Design the link that keeps the two lifting shafts of a low robot in step, one link on each side.

Datum: the floor under the wheel axle, with x to the rear. The shafts lie at x = -240 and +105, both 135 mm high. Each has a 76 mm lever hanging from it that swings 22 degrees either way. The link joins the levers' ends on bushes 23 mm outside and 15 mm long. It pulls with up to 5 kN.

Between the shafts it must pass under a wheel motor, whose underside is 60 mm high from x = -40 to +40, and over the chassis floor, whose top is 28 mm high. The floor has a slot 24 mm wide from x = -140 to +6. The front shaft also tilts 4.5 degrees either way with its half of the chassis, about a hinge at x = -105, 145 mm high.

Quantity: 2,400 a year.

A straight bar between the levers' ends would run into the motor: the ends are 59 to 65 mm high, and the motor's underside is at 60. So the link dips between its eyes, by 20.5 mm toward the front and 15.5 toward the rear. The front is deeper because that stretch comes under the motor when the lift is raised.

Lowered, the link passes about 3 mm under the motor. At mid stroke it passes 2.5 mm above the floor's level, and it enters the slot when the nose drops. The chassis tilt leaves less, about 2 mm, to be checked on the first build.

The dip puts the pull off-centre. In a bar 16 mm high and 15 thick, 5 kN at 20.5 mm gives 160 MPa of bending and 21 of tension, about half of what S355 bears. Laser cutting gives the bent outline at no extra cost. Both eyes are reamed in one jig, 345 mm apart.

The model, in build123d:

```python
"""Coupling link, drawn flat. The origin is the front eye's centre, on one face; x runs to the rear, y is up in the robot, and z is the thickness."""

import math
from build123d import *

def sin(angle):
    return math.sin(math.radians(angle))


def cos(angle):
    return math.cos(math.radians(angle))


def polar(radius, angle, centre=(0, 0)):
    return (centre[0] + radius * cos(angle), centre[1] + radius * sin(angle))


STROKE = 60
ARM = 80
SWING_LINK = 62
ARM_ANGLE = -math.degrees(math.asin(STROKE / 2 / ARM))
SHAFT_X, SHAFT_Z = {"front": -240, "rear": 105}, 135
CRANK_AT = (248, 115)
LINK_T = 15
EYE_R = 19
BUSH_D = 23
LEAD_IN = 0.5
COUPLER = SHAFT_X["rear"] - SHAFT_X["front"]
COUPLER_DROP, COUPLER_HIGH = (20.5, 15.5), 16  # the dip is deeper in front, which comes under the wheel motor when the lift is raised
CRANK_SPAN = math.dist(CRANK_AT, (SHAFT_X["rear"], SHAFT_Z))
ROD = math.sqrt(CRANK_SPAN**2 - (ARM * cos(ARM_ANGLE)) ** 2)
HANG = (Align.CENTER, Align.CENTER, Align.MAX)


def facing(point, way, x_dir=None):
    return Plane(origin=point, z_dir=way, x_dir=x_dir).location


def bore(d, depth, lead_in=0.0, mode=Mode.SUBTRACT):
    """A flat-bottomed hole down from each current location."""
    Cylinder(d / 2, depth, align=HANG, mode=mode)
    if lead_in:
        Cone(d / 2, d / 2 + lead_in, lead_in, align=HANG, mode=mode)


def lobe(a, ra, b, rb):
    """Two circles joined by their tangents."""
    heading = math.degrees(math.atan2(b[1] - a[1], b[0] - a[0]))
    spread = math.degrees(math.acos((ra - rb) / math.dist(a, b)))
    with BuildSketch() as shape:
        with BuildLine():
            Line(polar(ra, heading - spread, a), polar(rb, heading - spread, b))
            ThreePointArc(polar(rb, heading - spread, b), polar(rb, heading, b), polar(rb, heading + spread, b))
            Line(polar(rb, heading + spread, b), polar(ra, heading + spread, a))
            ThreePointArc(polar(ra, heading + spread, a), polar(ra, heading + 180, a), polar(ra, heading - spread, a))
        make_face()
    return shape.sketch


def eye(at, d, thick):
    """A reamed hole through a flat piece, with a lead-in on each face."""
    with Locations((*at, thick), facing((*at, 0), (0, 0, -1))):
        bore(d, thick, LEAD_IN)


def link_outline(length, high, drop=None):
    """Two eyes and a bar, which may dip between them."""
    with BuildSketch() as outline:
        if drop:
            way = [(0, 0), (length - 185, -drop[0]), (length - 26, -drop[1]), (length, 0)]
            add([lobe(a, high / 2 + (3 if a[1] == 0 else 0), b, high / 2 + (3 if b[1] == 0 else 0)) for a, b in zip(way, way[1:])])
        else:
            Rectangle(length, high, align=(Align.MIN, Align.CENTER))
        with Locations((0, 0), (length, 0)):
            Circle(EYE_R)
        offset(amount=8)
        offset(amount=-8)
    return outline.sketch


LINKS = {"push rod": (ROD, 26), "coupling link": (COUPLER, COUPLER_HIGH, COUPLER_DROP), "swinging link": (SWING_LINK, 28)}
name = "coupling link"

with BuildPart() as part:
    extrude(link_outline(*LINKS[name]), amount=LINK_T)
    for x in (0, LINKS[name][0]):
        eye((x, 0), BUSH_D, LINK_T)

result = part.part
```
